Carrying handles on a workboat are U-shaped stainless rods whose 14 mm threaded legs pass right through welded aluminium box tubes, 50 mm deep with 3 mm walls. A nut on each side of the tube clamps every leg, with up to 10 kN. Something has to keep those nuts, 21 mm across flats, from squeezing the tube flat. The two legs of a bent handle are 48 mm apart, give or take half a millimetre, and must slide in together. Lifting adds about 2 kN of push or pull to a leg. The place is wet with salt water, and 200 are wanted a year.

A spacer that passes through both walls lets the two nuts clamp solid metal and leaves the thin walls out of it. Round 6061-T6 tube, 22 mm outside with a 3.5 mm wall, is sawn to the box tube's 50 mm depth. It is welded into both walls, and the welds are dressed flush so that the nuts sit flat.

The ring has an area of 203 mm². The nut's 10 kN plus 2 kN from lifting gives 59 MPa, which the metal still stands after welding. At 22 mm the outside is wider than the nut's flats.

The bore is 15 mm, 1 mm over the rod, so a handle whose legs are bent slightly too near or too far apart still goes in. Aluminium welds to the box tube, which a stainless spacer would not. Apart from tumbling off the burrs, sawing is the only operation. The model doesn't show the tumbling: its edges are sharp.

The sleeve alone would not meet the salt water. It gets into the gap round the rod, and there the stainless steel would make the bare aluminium corrode. So before a handle goes in, its legs and the nuts' faces are coated with a barrier paste made for stainless steel in aluminium, and they are coated again whenever the handle has been off.

The part in FreeCAD (millimetres):

```python
"""Handle sleeve."""

import FreeCAD as App
import Part
from FreeCAD import Vector

LEG = (50, 60)
HANDLE_SLEEVE = (22, 3.5)  # diameter, wall: keeps the nuts from crushing the tubes

d, wall = HANDLE_SLEEVE
base = Vector(0, 0, -LEG[0])
sleeve = Part.makeCylinder(d / 2, LEG[0], base)
bore = Part.makeCylinder(d / 2 - wall, LEG[0], base)  # the stainless rod goes in coated with barrier paste

result = sleeve.cut(bore)
Part.show(result)
```
